Design the white front cover on top of a robotic mower. Service lifts it off by hand to reach clips beneath.

Datum: x from the nose backward, y from the middle, z from the ground.
- The outer surface continues the body's. On the centreline it passes z 169 at x 47, 193 at x 98, 223 at x 175 and about 238 at x 226. It falls 3 to 7 mm toward the sides.
- It fills a recess from x 23 back to a hatch whose edge is at x 228. The recess is 64 mm to each side at x 37 and 106 mm at x 171. Its ledge lies 3.2 mm below the surface.
- Four rubber grommets with 6.8 mm bores sit below: x 118, y ±28, z 166, and x 210, y ±45, z 206.
- A lamp shines up at x 147 through a lens 34 mm long and 5 mm wide, glued in from below.

It sees sun, rain and parcel shocks. 20,000 a year.

White plastic in full sun points to ASA, which keeps its colour and toughness outdoors. It is injection moulded face up.

The wall is 2.8 mm, which leaves 0.4 mm above the ledge, so that the cover hangs on its pegs and doesn't rock. Only the rubber's grip holds it at that height, as the pegs have no shoulder: a hard push sets it down on the ledge, 0.4 mm low. A 0.6 mm seam runs round the sides, and 2 mm stay free at the rear, where the hatch swings.

Four round pegs hang from the underside and push into the grommets. They are 7 mm across at the tip, a little more than the bores, so the rubber grips them and damps shocks, yet a firm pull frees them. No screw shows. The seam of 0.6 mm and the 2 mm at the hatch are too narrow for a fingertip, so the middle of the rear edge has a notch 44 mm wide and 20 mm deep, through which fingers reach under the face. The front pegs are about 37 mm long, so every peg is cored with a tapering hole. That keeps its wall thin where it meets the face and limits sink marks.

A slot of 34 x 5 mm lets the lens rise nearly to the surface.

The part in CadQuery (millimetres):

```python
"""Hood."""

import math
from functools import cache
import cadquery as cq

CROWN = (425, 0, 270)
SKIN = [
    [(1, 0, 73), (4, 0, 99), (6, 0, 120), (9, 0, 138), (16, 0, 152), (41, 0, 167), (92, 0, 192), (170, 0, 224), (267, 0, 249), (361, 0, 270)],
    [(6, 77, 73), (9, 73, 99), (11, 70, 121), (13, 68, 139), (21, 66, 154), (46, 63, 168), (97, 58, 193), (174, 52, 224), (271, 40, 249), (363, 23, 270)],
    [(24, 148, 73), (25, 142, 101), (26, 136, 123), (27, 132, 141), (36, 128, 156), (63, 121, 171), (114, 113, 195), (189, 100, 226), (282, 78, 250), (369, 44, 270)],
    [(58, 205, 74), (56, 198, 103), (54, 191, 126), (55, 185, 144), (64, 178, 157), (92, 169, 172), (142, 158, 196), (213, 141, 228), (299, 109, 251), (377, 62, 270)],
    [(105, 243, 75), (99, 236, 105), (95, 230, 128), (95, 224, 146), (105, 214, 159), (132, 203, 174), (179, 189, 198), (244, 169, 228), (319, 132, 252), (386, 75, 270)],
    [(163, 259, 76), (152, 255, 106), (145, 250, 130), (145, 244, 147), (156, 234, 161), (181, 222, 177), (223, 207, 200), (279, 184, 229), (341, 145, 253), (395, 83, 270)],
    [(226, 261, 77), (211, 258, 108), (203, 254, 132), (202, 248, 149), (212, 240, 165), (234, 229, 182), (269, 214, 205), (314, 190, 232), (363, 149, 255), (404, 85, 270)],
    [(283, 262, 78), (268, 259, 112), (259, 254, 137), (258, 248, 156), (266, 241, 172), (284, 230, 190), (313, 214, 212), (348, 190, 238), (384, 148, 258), (412, 84, 270)],
    [(328, 262, 79), (316, 258, 117), (309, 253, 146), (308, 246, 167), (315, 238, 184), (330, 228, 201), (352, 212, 221), (377, 186, 243), (402, 144, 260), (419, 81, 270)],
    [(355, 264, 79), (350, 259, 124), (347, 252, 158), (348, 244, 181), (356, 236, 197), (368, 226, 211), (385, 210, 229), (402, 183, 247), (416, 139, 261), (425, 77, 270)],
    [(374, 275, 79), (375, 271, 133), (378, 260, 171), (382, 251, 197), (390, 240, 211), (401, 228, 221), (412, 210, 234), (422, 181, 249), (428, 136, 262), (429, 75, 270)],
    [(402, 276, 80), (405, 275, 142), (411, 268, 181), (417, 256, 205), (423, 245, 221), (431, 233, 229), (436, 212, 236), (438, 181, 249), (437, 136, 262), (432, 75, 270)],
    [(444, 274, 81), (446, 271, 145), (450, 271, 185), (455, 259, 206), (459, 248, 222), (461, 237, 231), (459, 216, 236), (453, 183, 248), (445, 137, 261), (435, 75, 270)],
    [(495, 274, 81), (493, 271, 143), (493, 271, 181), (495, 259, 202), (495, 249, 218), (490, 238, 228), (480, 218, 235), (467, 185, 247), (452, 139, 261), (438, 77, 270)],
    [(542, 275, 82), (539, 273, 137), (536, 263, 173), (534, 254, 196), (529, 245, 211), (518, 234, 222), (502, 215, 233), (482, 184, 246), (461, 139, 260), (441, 77, 270)],
    [(581, 259, 83), (579, 257, 130), (575, 247, 166), (570, 240, 191), (559, 232, 205), (543, 220, 217), (522, 203, 231), (497, 176, 246), (470, 134, 260), (446, 75, 270)],
    [(615, 230, 83), (612, 228, 127), (606, 222, 162), (598, 215, 188), (585, 207, 206), (566, 197, 219), (541, 182, 233), (512, 158, 247), (481, 121, 261), (451, 69, 270)],
    [(637, 187, 84), (633, 184, 125), (626, 181, 160), (615, 176, 187), (602, 170, 208), (583, 162, 224), (558, 150, 237), (527, 131, 251), (492, 101, 263), (457, 58, 270)],
    [(650, 131, 84), (646, 129, 126), (638, 127, 161), (626, 124, 188), (612, 120, 210), (594, 115, 227), (569, 107, 241), (538, 93, 254), (502, 72, 264), (463, 41, 270)],
    [(655, 67, 84), (650, 66, 126), (642, 65, 161), (630, 64, 189), (616, 62, 210), (599, 59, 228), (575, 55, 242), (545, 48, 255), (508, 37, 264), (468, 21, 270)],
    [(655, 0, 84), (651, 0, 126), (642, 0, 161), (631, 0, 188), (617, 0, 210), (600, 0, 228), (577, 0, 243), (547, 0, 255), (511, 0, 264), (469, 0, 270)],
]
CREASE_Z, CREASE_RISE = 73, 0.017
COVER_WALL = 2.8
SEAM_GAP = 0.6
HATCH_SEAM = 228
HATCH_GAP = 2
CENTRE = [(23, 0), (24, 35), (34, 66), (60, 84), (100, 95), (165, 106), (265, 120), (330, 128), (400, 135), (500, 136), (550, 135), (568, 134), (569, 118), (570, 60), (570, 0)]
DECK_LOW = 166
DECK = 206
HOOD_PEGS = [(118, 28, DECK_LOW), (210, 45, DECK)]
HOOD_GRIP = (206, 22)  # the notch for fingers in the rear edge: the x where it begins, and half its width
LAMP_X, LAMP_SIZE = 147, (34, 5)


def tan(degrees):
    return math.tan(math.radians(degrees))


def both(half):
    """A whole outline from its half on the +y side."""
    return [*half, *((x, -y) for x, y in reversed(half) if y)]


def pairs(*points):
    """Each point, and its twin on the other side."""
    return [(x, side * y, z) for x, y, z in points for side in (-1, 1)]


def corners(points, z, inset):
    """Each corner (x, y) moved inward by inset."""
    spots = [cq.Vector(x, y, z) for x, y in points]
    hand = math.copysign(1, sum(a.cross(b).z for a, b in zip(spots, spots[1:] + spots[:1])))
    moved = []
    for k, spot in enumerate(spots):
        come, go = (spot - spots[k - 1]).normalized(), (spots[(k + 1) % len(spots)] - spot).normalized()
        moved.append(spot + cq.Vector(0, 0, hand).cross(come + go) * (inset / (1 + come.dot(go))))
    return moved


def curve(points, z, inset=0, pieces=6):
    """The smooth closed outline that these control points span, as a few edges."""
    spots = corners(points, z, inset)
    n = len(spots)
    cuts = [round(k * n / pieces) for k in range(pieces + 1)]
    knots = [(spots[k - 1] + spots[k] * 4 + spots[(k + 1) % n]) * (1 / 6) for k in range(n)]
    ways = [(spots[(k + 1) % n] - spots[k - 1]) * 0.5 for k in range(n)]
    return [
        cq.Edge.makeSpline(
            [knots[k % n] for k in range(a, b + 1)],
            tangents=[ways[a % n], ways[b % n]],
            parameters=list(range(a, b + 1)),
            scale=False,
        )
        for a, b in zip(cuts, cuts[1:])
    ]


def flowing(points, inset=0):
    outline = cq.Wire.assembleEdges(curve(points, 130, inset))
    return cq.Workplane(obj=cq.Solid.extrudeLinear(outline, [], cq.Vector(0, 0, 160)))


def peg(x, y, z0, z1, d, draft):
    """A round of diameter d at z1, growing by its draft toward z0."""
    height = abs(z1 - z0)
    return cq.Workplane(obj=cq.Solid.makeCone(
        d / 2, d / 2 + height * tan(draft), height, cq.Vector(x, y, z1), cq.Vector(0, 0, z0 - z1)
    ))


def blend(points, t):
    """A point of the cubic B-spline that these control points span."""
    k = math.floor(t)
    f = t - k
    weights = ((1 - f) ** 3, 4 - 6 * f * f + 3 * f**3, 1 + 3 * f + 3 * f * f - 3 * f**3, f**3)
    return sum((p * (w / 6) for p, w in zip(points[k:k + 4], weights)), cq.Vector(0, 0, 0))


@cache
def skin_row(k):
    last = len(SKIN) - 1
    row = [cq.Vector(x, y if 0 <= k <= last else -y, z) for x, y, z in [*SKIN[min(abs(k), 2 * last - k)], CROWN]]
    return [row[0] * 2 - row[1], *row, row[-1] * 2 - row[-2]]


def skin_point(u, v):
    k = math.floor(u)
    return blend([blend(skin_row(j), v) for j in range(k - 1, k + 3)], u - k)


@cache
def skin_rings():
    """Half rings from the crease to the crown: points with their outward normals."""
    def spot(u, v):
        p = skin_point(u, v)
        return p, (skin_point(u, v + 0.01) - p).cross(skin_point(u + 0.01, v) - skin_point(u - 0.01, v)).normalized()

    return [[spot(i * (len(SKIN) - 1) / 30, k * (len(SKIN[0]) - 0.05) / 30) for i in range(31)] for k in range(31)]


def hoop(points):
    ways = [cq.Vector(0, points[1].y, 0), cq.Vector(0, -points[-2].y, 0)]
    half = cq.Edge.makeSpline(
        [cq.Vector(p.x, p.y * (0 < k < len(points) - 1), p.z) for k, p in enumerate(points)],
        tangents=ways,
        parameters=list(range(len(points))),
        scale=False,
    )
    return cq.Wire.assembleEdges([half, half.mirror("XZ")])


def crease(x):
    return CREASE_Z + CREASE_RISE * x


@cache
def skin(depth=0.0):
    """The body above the crease, so far under the surface."""
    rings = [[p - n * depth for p, n in half] for half in skin_rings()]
    rings[0] = [cq.Vector(p.x, p.y, crease(p.x)) for p in rings[0]]
    rings[-1] = [cq.Vector(p.x, p.y, CROWN[2] - depth) for p in rings[-1]]
    return cq.Workplane(obj=cq.Solid.makeLoft([hoop(r) for r in rings]))


def roof(x, y):
    """The height of the skin over a place."""
    line = cq.Edge.makeLine(cq.Vector(x, y, 100), cq.Vector(x, y, 300))
    return max(v.Z for v in line.intersect(skin().val()).Vertices())


# the sheet, ending short of the hatch
front = cq.Workplane("XY").box(HATCH_SEAM - HATCH_GAP, 400, 400, centered=(False, True, False))
hood = flowing(both(CENTRE), SEAM_GAP).intersect(front).intersect(skin()).cut(skin(COVER_WALL))

# pegs that hang from the skin, ending inside its wall
for x, y, z in pairs(*HOOD_PEGS):
    hood = hood.union(peg(x, y, 250, z - 4.5, 7, 0.5).intersect(skin(COVER_WALL / 2)))
for x, y, z in pairs(*HOOD_PEGS):
    hood = hood.cut(peg(x, y, z - 5, roof(x, y) - 3.5, 3.6, 0.5))

lamp_slot = (
    cq.Workplane("XY", origin=(LAMP_X, 0, 150))
    .rect(*LAMP_SIZE)
    .extrude(110)
    .edges("|Z")
    .fillet(2)
)
grip = (
    cq.Workplane("XY", origin=(HOOD_GRIP[0], 0, 200))
    .box(250 - HOOD_GRIP[0], 2 * HOOD_GRIP[1], 70, centered=(False, True, False))
    .edges("|Z")
    .fillet(10)
)

result = hood.cut(lamp_slot).cut(grip)
```
